An oven's main breaker is worked from outside, through the side wall of the control housing. Its handle must not stick out where people and trolleys pass. Design the recess around it.

The wall is 1.2 thick, with an opening 155 wide and 100 high, and the recess is welded behind it. Depths are from the wall's outer face, positions from the opening's middle. The breaker's nose, 90 x 45, is centred and its front lies 11.5 deep. Its toggle swings out to 1.6 deep. A bracket carrying the breaker has its front at 14.2 deep, and takes two 4.2 tapping screws, 57 either side.

Live terminals lie behind. The recess must be screwed to the bracket, also for earthing. 600 ovens a year, one each.

A shallow folded tray does this job: its floor closes the space around the breaker, and its rim meets the wall. I use the wall's own material, 1.2 mm DC01, laser-cut and bent, so both weld easily and are powder-coated together.

The bracket fixes the depth. The floor rests on it at 14.2, so the rim is 13 high and ends on the wall's inner face. Inside the rim the tray is 155 x 100, level with the opening's edges. The breaker's nose then stands 1.5 proud of the floor, and the toggle stays inside the wall, with 27.5 mm above and below the nose for a finger.

The cut-out is 90.6 x 46. That leaves 0.3 to 0.5 around the nose, far too little for a finger to reach the terminals. Two 4.5 holes take the screws into the bracket. The powder coat would insulate the recess from them, so an M4 toothed lock washer goes under each head: its teeth bite through to the steel and make the earth connection.

The model, in build123d:

```python
"""Breaker pocket. x = y = 0 is the opening's middle, with y up; z = 0 is the floor's back, 14.2 deep, and z points out of the wall."""

import math
from build123d import *

RIGHT = (1, 0, 0)
LEFT = (-1, 0, 0)
BACK = (0, 1, 0)
FRONT = (0, -1, 0)
UP = (0, 0, 1)
ABOVE = (Align.CENTER, Align.CENTER, Align.MIN)
SIDES = (1, -1)
WIDTH = 800
HALF = WIDTH / 2
SKIN = 1.2
CORNER_GAP = 0.2
CLEAR = {3: 3.4, 4: 4.5, 5: 5.5, 6: 6.6, 8: 9}  # ISO 273, medium
FASCIA_Z = 1357
POCKET_Y, POCKET_W, POCKET_H, POCKET_D, POCKET_PITCH = 199, 155, 100, 13, 114
BREAKER_W = 90
BREAKER_NOSE = 45


def facing(way, x, y, z):
    """A place whose z points that way; on an upright face its y points up."""
    return Location(Plane((x, y, z), RIGHT if way[2] else (-way[1], way[0], 0), way))


def polar(r, angle):
    return Vector(r, 0).rotate(Axis.Z, angle)


def grid(seat, dx, dy, nx, ny, z=0):
    return [seat * Pos((i - (nx - 1) / 2) * dx, (j - (ny - 1) / 2) * dy, z) for i in range(nx) for j in range(ny)]


POCKET = facing(RIGHT, HALF - POCKET_D - SKIN, POCKET_Y, FASCIA_Z)
POCKET_SCREWS = grid(POCKET, POCKET_PITCH, 0, 2, 1, SKIN)


def drill(seat, places, d, reach=16):
    """Holes in the piece that sits at seat, one under each fastener."""
    with Locations(*[seat.inverse() * p for p in places]):
        Cylinder(d / 2, 2 * reach, mode=Mode.SUBTRACT)


def strip(start, heading, steps, t):
    """The section of a bent strip along its middle line: a step is a straight length, or (angle to the left, inside radius)."""
    at, edges = Vector(start), []
    edges.append(Edge.make_line(at + polar(t / 2, heading + 90), at - polar(t / 2, heading + 90)))
    for step in steps:
        if isinstance(step, tuple):
            angle, r = step
            spoke = heading - math.copysign(90, angle)
            centre = at - polar(r + t / 2, spoke)
            edges += [Edge.make_three_point_arc(*[centre + polar(q, spoke + angle * k / 2) for k in range(3)]) for q in (r, r + t)]
            at, heading = centre + polar(r + t / 2, spoke + angle), heading + angle
        else:
            edges += [Edge.make_line(p, p + polar(step, heading)) for p in (at + polar(s * t / 2, heading + 90) for s in SIDES)]
            at += polar(step, heading)
    edges.append(Edge.make_line(at + polar(t / 2, heading + 90), at - polar(t / 2, heading + 90)))
    return Face(Wire.combine(edges, 1e-5)[0])


def pan(w, h, t, right=0, top=0, left=0, bottom=0, inset=0):
    """A sheet w x h overall on z = 0, with flanges of those heights bent up at radius t; top and bottom stop inset short of the ends.
    Four flanges close their corners over round reliefs."""
    x0, x1, y0, y1 = -w / 2 + 2 * t * bool(left), w / 2 - 2 * t * bool(right), -h / 2 + 2 * t * bool(bottom), h / 2 - 2 * t * bool(top)
    x, y, across, deep = (x0 + x1) / 2, (y0 + y1) / 2, x1 - x0, y1 - y0
    relief, reach = (t / 2, t - CORNER_GAP) if right and top and left and bottom else (0, 0)
    with BuildPart() as sheet:
        with Locations((x, y)):
            Box(across, deep, t, align=ABOVE)
        if relief:
            with GridLocations(across, deep, 2, 2):
                Hole(relief)
        for high, root, out, length in ((right, (x1, y), RIGHT, deep), (top, (x, y1), BACK, across - 2 * inset),
                                        (left, (x0, y), LEFT, deep), (bottom, (x, y0), FRONT, across - 2 * inset)):
            if high:
                side = Plane(root, out, Vector(out).cross(Vector(UP)))
                extrude(side * strip((0, t / 2), 0, [(90, t)], t), length / 2 - relief, both=True)
                extrude(side * strip((1.5 * t, 2 * t), 90, [high - 2 * t], t), length / 2 + reach, both=True)
    return sheet.part


with BuildPart() as pocket:
    add(pan(POCKET_W + 2 * SKIN, POCKET_H + 2 * SKIN, SKIN, *[POCKET_D] * 4))
    Box(BREAKER_W + 0.6, BREAKER_NOSE + 1, 10, mode=Mode.SUBTRACT)
    drill(POCKET, POCKET_SCREWS, CLEAR[4])

result = pocket.part
```
